A robot's knee bends at two parallel axes 36 mm apart, and this piece joins them, passing up to 2.5 N m from one actuator to the other; four are needed a year. From the point midway, with x along the axes and z along the leg, each actuator has a driven disc on the same side at x 19.5, with a 7.97 mm spigot and four M2 threads on a 16 mm circle, and opposite, at x -19.5, a 7.92 mm plastic pivot that is put in from outside, through this piece, once it is in place. Each case is 31 mm deep (y ±15.5), ends 13 mm past its axis toward the other with 8 mm rounded edges, and turns up to 85° so that this end swings forward (-y), while the cheeks of thigh and shank lie at x ±19.5 to 21.5 and end 13 mm from the axes.

The torque goes from disc to disc along one side, while the other side helps to carry the weight. Two cheeks joined by a web in front do both, laser-cut and folded from 2 mm 5052-H32. The driven cheek bends in its plane: 2500 / (2 x 22² / 6) = 15 MPa, and under 20 across the screw holes.

The cheeks are 22 mm wide with round ends, which leaves 2 mm to the cheeks of thigh and shank at every angle. All four bores are reamed to 8 mm after folding, each opposite pair in line. All have the four screw holes, so the link fits either leg.

The web needs the most care. As a knee bends, the rounded corner of its case sweeps a circle of 17.0 mm round the axis. The web lies at y -15.5 and is 18 mm high, so its edge stays 17.9 mm from each axis and clears the case by 0.9 mm.

The model, in CadQuery:

```python
"""Knee link. Joins the horns of the two knee servos; the origin is midway between them."""

import math
import cadquery as cq

FRAME_T = 2  # thickness of the link's sheet
M2_CLEAR = 2.2
CASE = 31
HALF = CASE / 2
HORN_PCD = 16
HORN_Z = HALF + 4
IDLER_D = 8
HORN_HOLES = [(HORN_PCD / 2 * math.cos(math.radians(a)), HORN_PCD / 2 * math.sin(math.radians(a))) for a in range(45, 360, 90)]
FORK_W = 22
EAR = FORK_W / 2
KNEE = 36
KNEE_WEB = 18


def cheek(start):
    """Every cheek takes a horn or an idler bush: a reamed bore and four screw holes."""
    centres = [(0, -KNEE / 2), (0, KNEE / 2)]
    return (
        cq.Workplane("YZ", origin=(start, 0, 0))
        .slot2D(KNEE + FORK_W, FORK_W, 90)
        .pushPoints(centres)
        .circle(IDLER_D / 2)
        .pushPoints([(x + dx, y + dy) for x, y in centres for dx, dy in HORN_HOLES])
        .circle(M2_CLEAR / 2)
        .extrude(FRAME_T)
    )


def block(half_width, bottom, top, radius):
    """A block as deep as the web, with its two lower corners rounded."""
    return (
        cq.Workplane("XY", origin=(0, (bottom + top) / 2, 0))
        .box(2 * half_width, top - bottom, KNEE_WEB)
        .edges("|Z and <Y")
        .fillet(radius)
    )


fold_end = -EAR
link = block(HORN_Z + FRAME_T, -HALF - FRAME_T, fold_end, 2 * FRAME_T).cut(
    block(HORN_Z, -HALF, fold_end, FRAME_T)
)
for start in (HORN_Z, -HORN_Z - FRAME_T):
    link = link.union(cheek(start))

result = link
```
